Under a picking robot's head plate a short vertical spindle turns a shaft that hangs below. The part carries that spindle's two bearings. Heights are from the plate's underside, down negative.

- Plate: a recess 52 mm across and 2 mm deep on the spindle's axis, with a 37 mm hole above it; M6 threads, 15 mm deep, at x ±46, y ±22.
- Bearings: 42 mm outside, 12 mm wide, at −70 to −58 and −14 to −2. A 44 mm spacer stands between their outer rings; a 4 mm one fills the gap to the recess's floor.
- The spindle's 26 mm collar passes out below.
- A 90 mm yoke turns under it, with its top at −79.
- Loads: 0.8 kN of belt pull at +16.5, a 19 Nm tilting couple, and 1.8 kN straight down in an overrun.
- 100 a year.

The bearings must be in line with each other and square to the plate, so pilot, flange face and bearing bore are turned in one chucking from 6061 bar.

The 42 mm bore runs from the top down to a lip, 4 mm high and open to 37 mm, which passes the 26 mm collar. Rings and spacers stack on that lip, and the plate's recess closes the stack. The housing's top stops 0.3 mm short of the recess's floor, so the flange seats on the plate. In an overrun the lip's shear stress is 1,800/(π × 42 × 4) = 3.4 MPa.

Outside it is 62 mm, a 10 mm wall round the bearings. It ends at −74, 5 mm above the turning yoke. The flange is 118 mm across and 8 mm thick, which leaves 4.7 mm outside the four 6.6 mm screw holes. The screw heads clear the barrel by 15 mm.

The part in FreeCAD (millimetres):

```python
"""Spindle housing."""

import math
import FreeCAD as App
import Part
from FreeCAD import Vector


def corners(x, y):
    return [(x, y), (-x, y), (-x, -y), (x, -y)]


SLIP = 0.04                  # off a pilot's or journal's diameter
LEAD = 0.5                   # lead-in chamfer
HOUSING_PILOT, HOUSING_SUNK, SHAFT_HOLE = 52, 2, 37
HOUSING_SCREWS = corners(46, 22)
SPINDLE_SEAT = 42
SPINDLE_BEARING = 12
SPACER = 44
NUT_Z = -2
LOWER_BEARING_Z = NUT_Z - 2 * SPINDLE_BEARING - SPACER
HOUSING_END, HOUSING_D, HOUSING_FLANGE_D, HOUSING_FLANGE = LOWER_BEARING_Z - 4, 62, 118, 8
HOUSING_TOP = HOUSING_SUNK - 0.3                     # short of the recess's floor, so that the flange seats
HOUSING_OUTSIDE = [(HOUSING_D / 2, HOUSING_END, 2), (HOUSING_D / 2, -HOUSING_FLANGE, 2), (HOUSING_FLANGE_D / 2, -HOUSING_FLANGE, 1), (HOUSING_FLANGE_D / 2, 0, LEAD),
                   ((HOUSING_PILOT - SLIP) / 2, 0), ((HOUSING_PILOT - SLIP) / 2, HOUSING_TOP, LEAD)]
HOUSING_BORE = [(SPINDLE_SEAT / 2, HOUSING_TOP, LEAD), (SPINDLE_SEAT / 2, LOWER_BEARING_Z), (SHAFT_HOLE / 2, LOWER_BEARING_Z), (SHAFT_HOLE / 2, HOUSING_END)]


def chamfered(points):
    """The corners of a half section; a third number at a corner is its chamfer."""
    out = []
    for k, (r, z, *size) in enumerate(points):
        if not size:
            out.append((r, z))
            continue
        for other in (points[k - 1], points[(k + 1) % len(points)]):
            share = size[0] / math.hypot(other[0] - r, other[1] - z)
            out.append((r + (other[0] - r) * share, z + (other[1] - z) * share))
    return out


def turned(points):
    """Revolves a half section of (radius, height) about the Z axis."""
    half = [Vector(r, 0, z) for r, z in chamfered(points)]
    face = Part.Face(Part.makePolygon(half + half[:1]))
    return face.revolve(Vector(0, 0, 0), Vector(0, 0, 1), 360)


def drilled(part, at, d, depth, lead=0.4):
    """Cuts through holes down from z = 0, with a chamfer at the mouth."""
    r = d / 2
    hole = turned([(0, 0), (r + lead, 0), (r, -lead), (r, -depth), (0, -depth)])
    for x, y in at:
        part = part.cut(hole.translated(Vector(x, y, 0)))
    return part


housing = turned(HOUSING_OUTSIDE + HOUSING_BORE)
housing = drilled(housing, HOUSING_SCREWS, 6.6, HOUSING_FLANGE)      # plate screws

result = housing
Part.show(result)
```
